The controller of a desktop robot arm needs a lower housing, fixed behind the arm's base. With the datum at the middle of its underside and y rearward, the base's back is at y −41.5, with screw holes at x ±7, z 22.4 and a five-wire lead between them. The board is 66 × 73 × 1.6 mm, centred at y 2 with its underside at z 6.4 and fixing holes 58 × 65 apart; its USB plug comes in from the rear at x −15, z 14 and its power plug at x 14, z 14.5. A rocker switch needs a 13.7 × 8.5 mm cut-out in the left side at y −16, z 17.5. A lid closes it from z 16.4 up and must come off with the arm fixed to its desk. Eighteen wires from the moving arm arrive over the front at x 19, and tugs on them must not reach the plugs. Indoor use, 100 a year.

Tugs on the moving wires are taken by an anchor post at x 38, y −21. It rises to z 22, ribbed to the side wall, with a tunnel near its top for a cable tie.

The tray is PLA, printed on its floor with 2 mm walls. Most of the wall ends at z 16.4, so the board is easy to reach, and rises only where something needs it. A 21 mm tab at the front takes the base's screws, and a 16 mm panel on the left surrounds the whole switch cut-out, which a seam would otherwise cross.

Posts in two opposite corners take the lid's screws from the rear and the left, both reachable with the arm fixed down. A 1.6 mm high lap centres the lid.

Four bosses hold the board 4.8 mm above the floor. The plug openings cross the seam, mostly in the tray and the rest in the lid.

CAD program (build123d, mm):

```python
"""Box tray."""

from build123d import *

EDGE = 0.4  # half the chamfer on the tops of the lid's posts
M3_CLEAR = 3.3
TAP3_PILOT = 2.3
TAP22_PILOT = 1.7
STRAP_W = 2.5
STRAP_T = 1
STRAP_LOOP = (6.4, 6.6)
STRAP_SLOT = (STRAP_T + 0.6, STRAP_W + 1)
BASE_H = 29.6
TOP_T = 3.6
SHELL_H = BASE_H - TOP_T
TIE_X = 7
TIE_Z = 22.4
LEAD_NOTCH_W, LEAD_NOTCH_Z = 7, 16.4
BOX_W, BOX_L, BOX_H, SEAM_Z = 90, 83, 33, 16.4
BOX_WALL = 2
BOX_FLOOR = 1.6
LAP_T = 0.9
LAP_H = 1.6
LID_PLAY, LID_POST_W, LID_POST_H, LID_SCREW_Z = 0.2, 8.6, 28.4, 24
LID_POST = (BOX_W / 2 - BOX_WALL - LID_PLAY - LID_POST_W / 2, BOX_L / 2 - BOX_WALL - LID_PLAY - LID_POST_W / 2)
ANCHOR, ANCHOR_L, ANCHOR_H, ANCHOR_BAR = (38, -21), 8, 22, 2  # where the leads are tied
TIE_TAB_W, BOSS_R = 21, 3.2
BOARD_Z = 6.4
BOARD_HOLES = (58, 65)
BOARD_Y = 2
USB_X, USB_PORT, JACK_X, JACK_PORT = -15, (12, 9, 14), 14, (10.4, 10.4, 14.5)  # width, height, middle
SWITCH_Y = -16
SWITCH_Z = 17.5
SWITCH_CUT = (13.7, 8.5)
SWITCH_PANEL = (16, 28)  # width and height of the tray's wall round the switch
UP = (Align.CENTER, Align.CENTER, Align.MIN)
DOWN = (Align.CENTER, Align.CENTER, Align.MAX)


def at(origin, z, x=None):
    """A place whose z axis points along z."""
    return Location(Plane(origin=origin, z_dir=z, x_dir=x))


def both(x, *rest):
    return [(x, *rest), (-x, *rest)]


def rear_ports():
    """Openings across the seam for a mini USB plug and a 5.5 x 2.1 barrel plug"""
    with BuildPart() as ports:
        for x, (w, h, z) in ((USB_X, USB_PORT), (JACK_X, JACK_PORT)):
            with Locations((x, BOX_L / 2, z)):
                Box(w, 2 * BOX_WALL, h)
    return ports.part


def lid_screws():
    """Through the lid's rear and left walls, so that it lifts off with the robot on its table"""
    return [at((LID_POST[0], BOX_L / 2, LID_SCREW_Z), (0, 1, 0)), at((-BOX_W / 2, -LID_POST[1], LID_SCREW_Z), (-1, 0, 0))]


inside = (BOX_W - 2 * BOX_WALL, BOX_L - 2 * BOX_WALL)
with BuildPart() as tray:
    Box(BOX_W, BOX_L, SEAM_Z, align=UP)
    chamfer(tray.edges(), 0.3)
    with Locations((0, 0, SEAM_Z)):  # lap that centres the lid
        Box(inside[0] + 2 * LAP_T, inside[1] + 2 * LAP_T, LAP_H, align=UP)
    with Locations((0, 0, BOX_FLOOR)):
        Box(*inside, BOX_H, align=UP, mode=Mode.SUBTRACT)
    # Tab that is screwed to the base
    with Locations((0, (BOX_WALL - BOX_L) / 2, BOX_FLOOR)):
        Box(TIE_TAB_W, BOX_WALL, SHELL_H - BOX_FLOOR, align=UP)
    with Locations(*[at(p, (0, 1, 0)) for p in both(TIE_X, -BOX_L / 2, TIE_Z)]):
        Cylinder(M3_CLEAR / 2, BOX_WALL, align=UP, mode=Mode.SUBTRACT)
    with Locations((0, -BOX_L / 2, LEAD_NOTCH_Z)):
        Box(LEAD_NOTCH_W, 3 * BOX_WALL, SHELL_H, align=UP, mode=Mode.SUBTRACT)
    # The left wall rises round the whole of the rocker switch's cut-out
    with Locations(((BOX_WALL - BOX_W) / 2, SWITCH_Y, 0)):
        with Locations((0, 0, BOX_FLOOR)):
            Box(BOX_WALL, SWITCH_PANEL[0], SWITCH_PANEL[1] - BOX_FLOOR, align=UP)
        with Locations((0, 0, SWITCH_Z)):
            Box(BOX_WALL, SWITCH_CUT[1], SWITCH_CUT[0], mode=Mode.SUBTRACT)
    # Posts for the lid's screws
    with Locations((*LID_POST, BOX_FLOOR), (-LID_POST[0], -LID_POST[1], BOX_FLOOR)):
        Box(LID_POST_W, LID_POST_W, LID_POST_H - BOX_FLOOR, align=UP)
        Box(LID_POST_W + 4 * LID_PLAY, LID_POST_W + 4 * LID_PLAY, SEAM_Z - BOX_FLOOR, align=UP)
    chamfer(tray.edges().group_by(Axis.Z)[-1], 2 * EDGE)
    with Locations(*lid_screws()):
        Cylinder(TAP3_PILOT / 2, BOX_WALL + LID_PLAY + LID_POST_W, align=DOWN, mode=Mode.SUBTRACT)
    # Anchor for the moving leads, with a tunnel for their cable tie
    with Locations((*ANCHOR, BOX_FLOOR)):
        Box(STRAP_LOOP[0], ANCHOR_L, ANCHOR_H - BOX_FLOOR, align=UP)
        Box(BOX_W / 2 - BOX_WALL / 2 - ANCHOR[0], ANCHOR_L, SEAM_Z - BOX_FLOOR, align=(Align.MIN, Align.CENTER, Align.MIN))
    with Locations((*ANCHOR, ANCHOR_H - ANCHOR_BAR)):
        Box(STRAP_LOOP[0], STRAP_SLOT[1], STRAP_SLOT[0], align=DOWN, mode=Mode.SUBTRACT)
    # Bosses for the board
    with Locations((0, BOARD_Y, BOX_FLOOR)), GridLocations(*BOARD_HOLES, 2, 2):
        Cylinder(BOSS_R, BOARD_Z - BOX_FLOOR, align=UP)
    with Locations((0, BOARD_Y, BOARD_Z)), GridLocations(*BOARD_HOLES, 2, 2):
        Hole(TAP22_PILOT / 2, 5.6)
    add(rear_ports(), mode=Mode.SUBTRACT)

result = tray.part
```
